This wheel belongs to the second stage of a winch servo's gear train and sits over the motor. Its pin stands on a fixed plastic hood, 6.6 mm across at its foot and 6.4 at its top, and the hood's top is the datum. A 12-tooth brass pinion, module 0.3 and shift +0.4, drives the wheel from 9.64 mm away; it lies between 4.35 and 2.05 below the datum and pushes with 22 N at stall. The wheel has 52 teeth. It must pass 0.15 N m to a steel pinion on the same pin, whose 12 teeth, module 0.4 and shift +0.4, are turned down to 4.9 mm from 0.05 to 1.5 above the datum, with a shoulder there. A wheel passes underneath at -4.35 and another above at 1.95, whose pinion, 6.85 mm across and in line with the brass one, reaches down to -2.0; the case wall is 8.1 mm from the pin. Speed 560 rpm, greased, 10,000 a year.

The teeth must run well below the place where the wheel is held, with a fixed hood in between. So the wheel is a cup: a toothed rim 1.6 mm thick at the bottom, a hub 9.4 mm across, and a 1.35 mm web on top. Its 7.2 mm hollow clears the hood by at least 0.3 mm all round, and the web clears the hood's top by 0.15 mm.

The driving force over face width and module is 22 / (1.6 x 0.3) = 46 MPa before tooth form, and the root sees three to four times that. Acetal would fail, and brass holds without heat treatment.

Hub and blank are turned in one chucking and the cup in a second. The teeth are then hobbed, with a shift of -0.4 to balance the pinion's. Last, slots are broached through the web for the steel pinion's turned-down teeth, with 0.04 mm of press. The tip circle is 15.96 mm, which stays just clear of the end wall.

The part in CadQuery (millimetres):

```python
"""Gear wheel 2. Its origin lies in the rim's underside, 4.0 below the hood's top."""

import math
import cadquery as cq


class Gear:
    def __init__(self, module, teeth, shift, thinning=0.02):
        self.module, self.teeth, self.shift, self.thinning = module, teeth, shift, thinning


PRESSURE_ANGLE = 20
WHEEL_2 = Gear(0.3, 52, -0.4, 0.03)
PINION_2 = Gear(0.4, 12, 0.4)


def tip_d(gear):
    return gear.module * (gear.teeth + 2 + 2 * gear.shift)


LEAD_IN = 0.3
MOUTH = 0.15
KEYED_PRESS = 0.04


class Stubs:
    def __init__(self, d, length, bore, press):
        self.d, self.length, self.bore, self.press = d, length, bore, press


STUBS_2 = Stubs(4.9, 1.45, 4.4, KEYED_PRESS)
WHEEL_2_T = 1.6
WHEEL_2_H, WHEEL_2_HUB_D, WHEEL_2_CUP_D, WHEEL_2_WEB = 5.5, 9.4, 7.2, 1.35


def involute(a):
    return math.tan(a) - a


def flank_point(gear, r, tooth, side, grow=0.0):
    """Where a tooth's flank crosses the radius r; tooth 0 lies on +x, and grow makes it thicker on each side."""
    pitch_r, angle = gear.module * gear.teeth / 2, math.radians(PRESSURE_ANGLE)
    half = (math.pi / 2 + 2 * gear.shift * math.tan(angle)) / gear.teeth + (grow - gear.thinning / 2) / pitch_r
    half += involute(angle) - involute(math.acos(min(pitch_r * math.cos(angle) / r, 1)))
    turn = 2 * math.pi * tooth / gear.teeth + side * half
    return r * math.cos(turn), r * math.sin(turn)


def slot_corners(pinion, stubs):
    """The slotted bore of a wheel, tight on the stubs of its pinion."""
    inner_r, outer_r = stubs.bore / 2, (stubs.d - stubs.press) / 2
    return [flank_point(pinion, r, tooth, side, -stubs.press / 4) for tooth in range(pinion.teeth)
            for r, side in ((inner_r, -1), (outer_r, -1), (outer_r, 1), (inner_r, 1))]


def gear_outline(gear):
    """Involute teeth, one of them on +x."""
    tip_r = tip_d(gear) / 2
    root_r = tip_r - 2.25 * gear.module
    start_r = max(root_r, gear.module * gear.teeth / 2 * math.cos(math.radians(PRESSURE_ANGLE)))
    radii = [start_r + (tip_r - start_r) * part for part in (0, 0.1, 0.3, 0.6, 1)]
    outline = cq.Workplane("XY").moveTo(*flank_point(gear, start_r, 0, -1))
    for tooth in range(gear.teeth):
        outline = (
            outline.spline([flank_point(gear, r, tooth, -1) for r in radii[1:]], includeCurrent=True)
            .radiusArc(flank_point(gear, tip_r, tooth, 1), -tip_r)
            .spline([flank_point(gear, r, tooth, 1) for r in radii[-2::-1]], includeCurrent=True)
        )
        if root_r < start_r:
            outline = outline.lineTo(*flank_point(gear, root_r, tooth, 1))
        outline = outline.radiusArc(flank_point(gear, root_r, tooth + 1, -1), -root_r)
        if root_r < start_r:
            outline = outline.lineTo(*flank_point(gear, start_r, tooth + 1, -1))
    return outline.close()


def half_section(*points):
    """The section of a round piece, from (diameter, height) points."""
    return cq.Workplane("XZ").polyline([(d / 2, z) for d, z in points]).close()


def slotted_bore(pinion, stubs):
    return cq.Workplane("XY").polyline(slot_corners(pinion, stubs)).close()


hub = half_section(
    (0, WHEEL_2_T),
    (WHEEL_2_HUB_D, WHEEL_2_T),
    (WHEEL_2_HUB_D, WHEEL_2_H - LEAD_IN),
    (WHEEL_2_HUB_D - 2 * LEAD_IN, WHEEL_2_H),
    (0, WHEEL_2_H),
).revolve(360, (0, 0, 0), (0, 1, 0))
cup = cq.Workplane("XY").circle(WHEEL_2_CUP_D / 2).extrude(WHEEL_2_H - WHEEL_2_WEB)
mouth = half_section(
    (0, WHEEL_2_H - MOUTH),
    (STUBS_2.bore, WHEEL_2_H - MOUTH),
    (STUBS_2.bore + 2 * MOUTH, WHEEL_2_H),
    (0, WHEEL_2_H),
).revolve(360, (0, 0, 0), (0, 1, 0))

result = (
    gear_outline(WHEEL_2).extrude(WHEEL_2_T)
    .union(hub)
    .cut(cup)
    .cut(slotted_bore(PINION_2, STUBS_2).extrude(WHEEL_2_H))
    .cut(mouth)
)
```
